Needed for a toy vacuum: the rotor that moves its air, 20,000 a year. Distances are down from the motor's front face, in mm.
- Motor shaft: plain steel, 2 across, pointing down and ending at 9.5. A child pushes the part on by hand; no glue.
- A bracket's bar crosses above, 6 to 8 off the axis, down to 3.2. The motor's bearing nose, 6 across, ends at 1.6.
- The shelf below has its top at 13.8, with a round air inlet of 25 on the axis.
- The nearest wall is 23 from the axis. Keep at least 1 from everything fixed.
- Air enters from below and leaves sideways: 1.8 l/s at about 70 Pa.
- The motor gives 0.6 mN·m at 9,000 rpm, turning anticlockwise seen from below.

Pressure against a screen calls for a centrifugal wheel. At 20 mm radius and 9,000 rpm the vanes move at 19 m/s. The ideal pressure is 1.2 × 19² = 430 Pa, which leaves ample room for the losses of an open wheel.

The disc is 42 mm across and 1.2 mm thick. Four vanes, 7 mm high, lean back from the turn. The shelf covers their open side, so no second disc is needed and the part draws straight from a two-part mould. I use polypropylene, light and tough. The vanes taper by 0.7 degrees for draft. Bar to disc and vanes to shelf both keep 1.2 mm.

The hub grips 6 mm of shaft. Three crush ribs stand in to a 1.9 mm bore, so a hand can press it on without splitting the hub. The bore is blind: the shaft's end stops in it and sets the fan's height.

The model, in CadQuery:

```python
"""Fan. An open impeller: four vanes (+z) lean back from its anticlockwise turn. The bore is blind, so the shaft's end stops in it.

+z points down as fitted; z = 0 is the disc's lower face, 5.6 below the motor's front face."""

import math

import cadquery as cq

T = 2
WHEEL_R = 15.5
AXLE_Z = WHEEL_R
FLOOR_Z = AXLE_Z - 6.5     # upper face of the toy's floor; the heights named _Z here count up from the table
SHAFT_OUT = 9.5
SHELF_Z = FLOOR_Z + 16     # lower face of the shelf below the fan
FAN_D = 42
FAN_GAP = 1.2
DISC_T = 1.2
VANES, VANE_H, VANE_T, VANE_DRAFT = 4, 7, 1.1, 0.7
VANE_ROOT, VANE_TIP, VANE_SWEEP, VANE_R = 7, 20, 55, 30     # radii of its two ends, the angle between them, and its bend
BOSS_D, FAN_GRIP = 4.6, 6
FAN_BORE, LANDS, LAND_W, FLUTE_D = 1.9, 3, 0.4, 2.2         # three crush ribs grip the motor's plain shaft and spare the hub
CRADLE_BAR = 3.2
FAN_Z = SHELF_Z + T + FAN_GAP + VANE_H
MOTOR_Z = FAN_Z + DISC_T + FAN_GAP + CRADLE_BAR             # front face of the can
FAN_SEAT = FAN_Z - MOTOR_Z + SHAFT_OUT                      # the shaft ends so far under the disc
LEAN = 0.1
LEAD_IN = 0.35


def flutes(bore):
    """The section of a hub's hole: three crush ribs stand in to the bore."""
    return (
        cq.Sketch()
        .circle(FLUTE_D / 2)
        .parray(FLUTE_D / 2, 0, 360, LANDS)
        .rect(FLUTE_D, LAND_W, mode="s")
        .reset()
        .circle(bore / 2)
        .clean()
    )


boss, flute, mouth, nose = BOSS_D / 2, FLUTE_D / 2, FAN_SEAT - FAN_GRIP, FAN_SEAT + DISC_T
roots = [(boss, 0), (boss, -DISC_T)]
section = (
    cq.Sketch()
    .polygon([
        (0, nose), (0, FAN_SEAT), (FAN_BORE / 2, FAN_SEAT), (FAN_BORE / 2, mouth + LEAD_IN), (flute + LEAN, mouth), (boss - LEAN, mouth),
        roots[1], (FAN_D / 2, -DISC_T), (FAN_D / 2 - LEAN / 2, 0), roots[0], (boss - LEAN, nose), (0, nose),
    ])
    .vertices(cq.selectors.NearestToPointSelector((boss, nose, 0)))
    .fillet(1)
    .reset()
    .vertices(cq.selectors.BoxSelector((boss - 0.05, -DISC_T - 0.05, -1), (boss + 0.05, 0.05, 1)))
    .fillet(0.5)
    .reset()
)
part = cq.Workplane("XZ").placeSketch(section).revolve(360, (0, 0, 0), (0, 1, 0))
part = part.cut(cq.Workplane("XY", origin=(0, 0, mouth)).placeSketch(flutes(FAN_BORE)).extrude(FAN_GRIP))

# the vane's camber runs from root to tip about centre
sweep = math.radians(-VANE_SWEEP)
root = cq.Vector(VANE_ROOT, 0, 0)
tip = cq.Vector(VANE_TIP * math.cos(sweep), VANE_TIP * math.sin(sweep), 0)
chord = tip - root
side = cq.Vector(-chord.y, chord.x, 0).normalized()
centre = (root + tip) * 0.5 - side * math.sqrt(VANE_R**2 - (chord.Length / 2) ** 2)
root_half = (root - centre) * (VANE_T / 2 / VANE_R)
tip_half = (tip - centre) * (VANE_T / 2 / VANE_R)
start = tip + tip_half
vane = (
    cq.Workplane("XY")
    .moveTo(start.x, start.y)
    .radiusArc(root + root_half, -(VANE_R + VANE_T / 2))
    .tangentArcPoint(root - root_half, relative=False)
    .radiusArc(tip - tip_half, VANE_R - VANE_T / 2)
    .tangentArcPoint(start, relative=False)
    .close()
    .extrude(VANE_H, taper=VANE_DRAFT)
)
for i in range(VANES):
    part = part.union(vane.rotate((0, 0, 0), (0, 0, 1), i * 360 / VANES))

# the feet of the vanes are the only open edges on the disc's face
result = part.edges().filter(lambda e: abs(e.Center().z) < 1e-4 and not e.IsClosed()).fillet(0.3)
```
